A grapple's closing cylinder pushes back on an anchor pin with 669 kN and pulls with 457 kN; two upright plates, one on each side of its eye, must pass this to the deck above. With the pin's centre as datum, the cylinder points forward and 12 to 15° down, its 194 mm cap begins 68 mm along it, the deck's underside is 135 mm up and starts 65 mm forward, and a rolled shell closes the rear at 120 mm radius about a point 5 mm back and 15 mm up, then slopes down and forward at 64°. The pin sits in a 125 mm sleeve that passes through the plate, whose inner face is 61 mm from the cylinder's mid-plane; 240 plates are needed a year.

Each plate takes up to 335 kN, mostly backward and along the deck. I cut it by laser from 20 mm S355, and its rear edge follows the shell with 0.1 mm of gap for welding.

The front edge is cut square to the cylinder, 45 mm ahead of the pin. That keeps it well clear of the swinging cap, which begins at 68 mm. The 125.2 mm hole for the sleeve therefore opens at the front. The cylinder's larger force presses the sleeve into the closed rear.

A tail runs 200 mm along under the deck. It tapers from about 74 mm to 8 mm, so the thrust passes over gradually, and a 30 mm radius eases its root. With a 6 mm fillet on each side, the throats offer 2 × 4.2 × 200 = 1,680 mm². If they alone took the thrust along the deck, 323 kN, they would see about 190 MPa in shear. The thrust also acts at the pin, 135 mm below them and 165 mm behind their middle, and 87 kN of it points up. Its moment, 323 × 0.135 + 87 × 0.165 = 58 kN m, would bend them to about 1,040 MPa on their 2 × 4.2 × 200² / 6 = 56,000 mm³, which they can't hold. The weld to the shell must carry that moment, so it has to run along the whole rear edge.

The model, in CadQuery:

```python
"""Anchor lug, in the fork's frame: X forward, Y up, zero midway between the jaws' pivots. The pin's centre is at ANCHOR, (-465, 440)."""

import math
import cadquery as cq


def polar(length, angle, start=(0, 0)):
    return (start[0] + length * math.cos(math.radians(angle)), start[1] + length * math.sin(math.radians(angle)))


def bearing(a, b):
    return math.degrees(math.atan2(b[1] - a[1], b[0] - a[0]))


def tangent(a, b):
    """Heading of the straight from circle a to circle b, each (x, y, r), anticlockwise round a plate; r < 0 is hollow."""
    return bearing(a, b) - math.degrees(math.asin((b[2] - a[2]) / math.dist(a[:2], b[:2])))


FIT_UP = 0.1  # root gap of welds
BOSS_D = 125
PIVOT_X = 245
JAW_OPEN = 30
ROD_LEVER, ROD_ANGLE = 280, 135  # of the cylinder's rod pin, about its jaw's pivot

ANCHOR = (-465, 440)
ROD_PIN = polar(ROD_LEVER, ROD_ANGLE - JAW_OPEN, (PIVOT_X, 0))
DECK_Z = 575
DECK_ENDS = (-400, 390)
FOOT_X, FOOT_R, EAR_X, EAR_R = 270, 97, -470, 120
REAR_FOOT = (-FOOT_X, 0, FOOT_R)
EAR = (EAR_X, DECK_Z - EAR_R, EAR_R)
SLOPE_HEADING = tangent(EAR, REAR_FOOT)
ANCHOR_LUG_T = 20
ANCHOR_LUG_FRONT = 45
ANCHOR_TAIL_L, ANCHOR_TAIL_ROOT, ANCHOR_TAIL_TOE, ANCHOR_TAIL_R = 200, 75, 8, 30  # each lug runs on under the deck, and hands the cylinder's thrust to it
CYLINDER_ANGLE = bearing(ANCHOR, ROD_PIN)

front = polar(ANCHOR_LUG_FRONT, CYLINDER_ANGLE, ANCHOR)
root, end, top = polar(ANCHOR_TAIL_ROOT, CYLINDER_ANGLE + 90, front), DECK_ENDS[0] + ANCHOR_TAIL_L, DECK_Z - FIT_UP

# the lug's back follows the inside of the wrap, down the slope to the line of its front
ear_r = EAR_R - FIT_UP
slope_top = polar(ear_r, SLOPE_HEADING - 90, EAR)
to_front = math.dist(slope_top, front) * math.cos(math.radians(bearing(slope_top, front) - CYLINDER_ANGLE))
tip = polar(to_front / math.cos(math.radians(SLOPE_HEADING - CYLINDER_ANGLE)), SLOPE_HEADING, slope_top)

lug = (
    cq.Workplane("XY")
    .moveTo(*tip)
    .lineTo(*root)
    .lineTo(end, top - ANCHOR_TAIL_TOE)
    .lineTo(end, top)
    .lineTo(EAR_X, top)
    .threePointArc(polar(ear_r, SLOPE_HEADING / 2 + 180, EAR), slope_top)
    .close()
    .extrude(ANCHOR_LUG_T)
    .edges("|Z")
    .edges(cq.selectors.NearestToPointSelector((*root, ANCHOR_LUG_T / 2)))
    .fillet(ANCHOR_TAIL_R)
)
boss = cq.Workplane("XY").moveTo(*ANCHOR).circle(BOSS_D / 2 + FIT_UP).extrude(ANCHOR_LUG_T)

result = lug.cut(boss)
```
